A servo must work the throttle of a small two-stroke engine. Servo and throttle spindles are parallel and 40 mm apart, and each has a lever with its pin at 14 mm radius. Both levers must turn through the same 75 degrees. Design the piece that joins the pins.

The pins are shoulder screws, 4 mm in diameter, with 6 mm between the lever's face and the screw's head. At mid-travel both levers stand square to the line through the spindles. The servo can stall at 1 N m, which puts 71 N into the piece at mid-travel and 90 N at either end, where the lever stands 37.5 degrees off square. The piece runs outside the levers in open air, close to hot silencers, and it shakes with the engine. Lost motion upsets the engine's speed control. 120 a year.

For both levers to turn alike, the link must be as long as the spindles are apart. Its holes therefore stand 40 mm apart, and the four axes form a parallelogram.

Heat from the silencers speaks against plastic, so I mill it from 6061. A straight bar with round ends is enough. It is 9 mm wide and 5.8 mm thick, which leaves 0.2 mm of end play under the screw heads. The 4.1 mm holes run on the 4 mm pins with 0.1 mm of play, so little motion is lost.

The weakest section is beside a hole: (9 - 4.1) x 5.8 = 28 mm². At 90 N it sees 3.2 MPa. The thickness is there to spread wear along the pins, not for strength.

The part in OpenSCAD (millimetres):

```openscad
// Throttle link.

$fn = 96;

eps = 0.01;
SERVO_Y = 40;
LINK_T = 5.8;
LINK_W = 9;
LINK_PIN = 4;

module drilled(d, spots, depth) {
    for (spot = spots)
        translate([spot[0], spot[1], spot[2] - eps])
            cylinder(d = d, h = depth + 2 * eps);
}

difference() {
    linear_extrude(LINK_T)
        hull()
            for (x = [-1, 1])
                translate([x * SERVO_Y / 2, 0])
                    circle(d = LINK_W);
    drilled(LINK_PIN + 0.1, [for (x = [-1, 1]) [x * SERVO_Y / 2, 0, 0]], LINK_T);
}
```
